At each front corner of a guarded machine, near its loading opening, stands an upright that ties the sill to the roof. All heights are above the floor. It stands on a 60 mm square steel rail whose top is at 485 mm; the roof rail rests on it at 2,055 mm. Two more rails of that size butt against its side, centred at 515 and 1,725 mm. Sheet cladding, 2 mm thick, covers its front and outer faces, which must lie flush with the rails. Only the roof rail stands 2 mm further forward, level with the front sheet, which ends beneath it.

An emergency stop box hangs on the rear face, held by two M5 screws at 1,160 and 1,240 mm; it gets struck by hand. A long board swung carelessly may hit the post with 500 N at any height. 160 a year.

A knocked post mustn't stay bent or shift the cladding. A 60 x 60 x 5 hollow section in S235 deflects by 500 x 1,570³ / 48EI = 0.4 mm when hit at mid-height. The stress is 196 N m over 16,800 mm³, about 12 MPa, far below yield.

Sixty millimetres also matches the rails, so cladding lies flat across the joints without packing. The length is the clear height between sill rail and roof rail, 1,570 mm, with plain square ends for welding.

The stop box needs only two holes, 80 mm apart, tapped M5 through the rear wall. Five millimetres of steel gives six turns of thread, so there is no plate or insert to weld in. They are drilled in a jig before welding, while the post is easy to handle. The finished frame is painted as one.

CAD program (build123d, mm):

```python
"""Front post. Its origin is its middle, 1,270 mm above the floor; z points up, and y to the rear."""

from build123d import *

HEIGHT = 2115
TUBE = (60, 60, 5)
SILL = 485
EAVES = HEIGHT - TUBE[1]
STOP_BOX_Z = 1200
STOP_BOX_SCREWS = 80
REAR = (0, 1, 0)
HIGH = (Align.CENTER, Align.CENTER, Align.MAX)


def facing(point, way):
    return Location(Plane(origin=point, z_dir=way))


def row(pitch, count):
    return [pitch * (k - (count - 1) / 2) for k in range(count)]


def drill(points, way, d, depth):
    """Holes in a face that looks toward way."""
    with Locations(*[facing(p, way) for p in points]):
        Cylinder(d / 2, depth, align=HIGH, mode=Mode.SUBTRACT)


def hollow_section(plane, w, h, wall):
    """Cold-formed tube, EN 10219."""
    with BuildSketch(plane) as sketch:
        RectangleRounded(w, h, 2 * wall)
        RectangleRounded(w - 2 * wall, h - 2 * wall, wall, mode=Mode.SUBTRACT)
    return sketch.sketch


plane = Plane.XY
length = EAVES - SILL
holes = [(0, 0, STOP_BOX_Z - (EAVES + SILL) / 2 + z) for z in row(STOP_BOX_SCREWS, 2)]
way = REAR
m = 5

with BuildPart() as tube:
    extrude(hollow_section(plane, *TUBE), amount=length / 2, both=True)
    if holes:
        drill([Vector(way) * TUBE[0] / 2 + Vector(p) for p in holes], way, m, TUBE[2])

result = tube.part
```
